Inside a spraying drone's dry body, a small shelf closes the opening in the upper frame plate and carries a radio receiver of 46 x 28 mm and 16 g, stuck down at (0, -40) mm from the centre. The opening's corners are at (±28, ±90), (±70, ±68), (±76, ±50) and (±92, ±33), rounded to 5 mm, and the shelf rests on four M3 posts at (±60, ±57), level with the plate's underside. Two thin leads come up near (0, -76) and (0, 76), with plugs of 8 x 2.6 and 7.5 x 4.2 mm already fitted; 2,000 shelves are needed a year.

With 16 g to carry on four posts, stiffness is no problem and a flat sheet will do. I take 2 mm phenolic laminate: it is light, doesn't conduct above live connectors, and a router cuts the whole shape in one pass without a mould.

The outline follows the opening with a 0.6 mm gap all round, so the shelf drops in and lifts out without being forced. Four 3.4 mm holes meet the posts.

The leads pass two slots of 36 x 12 mm at y = ±76. They are wide enough for the fitted plugs, so no lead need be taken apart to remove the shelf. About 7 mm of sheet stays between slot and edge.

Eight more slots, 26 x 4 mm, lie in two groups at x = ±45. All openings have round ends, which a 3 mm cutter can follow.

The part in OpenSCAD (millimetres):

```openscad
// Deck.

$fn = 96;

CLEARANCE_M3 = 3.4;  // hole for M3
TOP_PLATE = 2;
WELL_PLAN = [[28, 90], [70, 68], [76, 50], [92, 33]];
PLATE_RADIUS = 5;
DECK_GAP = 0.6;
POST = [60, 57];
SLOT = 4;
DECK_SLOTS = [for (x = [-45, 45], y = [-38, -24, 24, 38]) [x, y]];
DECK_SLOT_LENGTH = 26;
POSTS = [for (x = [1, -1], y = [1, -1]) [x * POST.x, y * POST.y]];
DECK_CABLE_SLOTS = [[0, -76], [0, 76]];
eps = 0.01;

function reversed(points) = [for (i = [len(points) - 1 : -1 : 0]) points[i]];

// A whole outline from its right half, which runs upward.
function both_sides(half) =
    concat(half, [for (p = reversed(half)) if (p.x != 0) [-p.x, p.y]]);

// A whole outline from its first quarter, which runs from the y axis to the x axis.
function four_ways(quarter) =
    both_sides(concat([for (p = quarter) [p.x, -p.y]], reversed(quarter)));

// Rounds the outer and the inner corners of a profile.
module rounded(radius) {
    offset(r = -radius) offset(delta = radius)
        offset(r = radius) offset(delta = -radius)
            children();
}

// A slot along x, with its overall length.
module slot(length, width) {
    hull()
        for (side = [-1, 1])
            translate([side * (length - width) / 2, 0])
                circle(d = width);
}

module deck() {
    difference() {
        linear_extrude(TOP_PLATE)
            rounded(PLATE_RADIUS)
                offset(delta = -DECK_GAP)
                    polygon(four_ways(WELL_PLAN));

        translate([0, 0, -eps])
            linear_extrude(TOP_PLATE + 2 * eps) {
                for (p = DECK_SLOTS)
                    translate(p) slot(DECK_SLOT_LENGTH, SLOT);
                for (p = DECK_CABLE_SLOTS)
                    translate(p) slot(36, 3 * SLOT);
                for (p = POSTS)
                    translate(p) circle(d = CLEARANCE_M3);
            }
    }
}

deck();
```
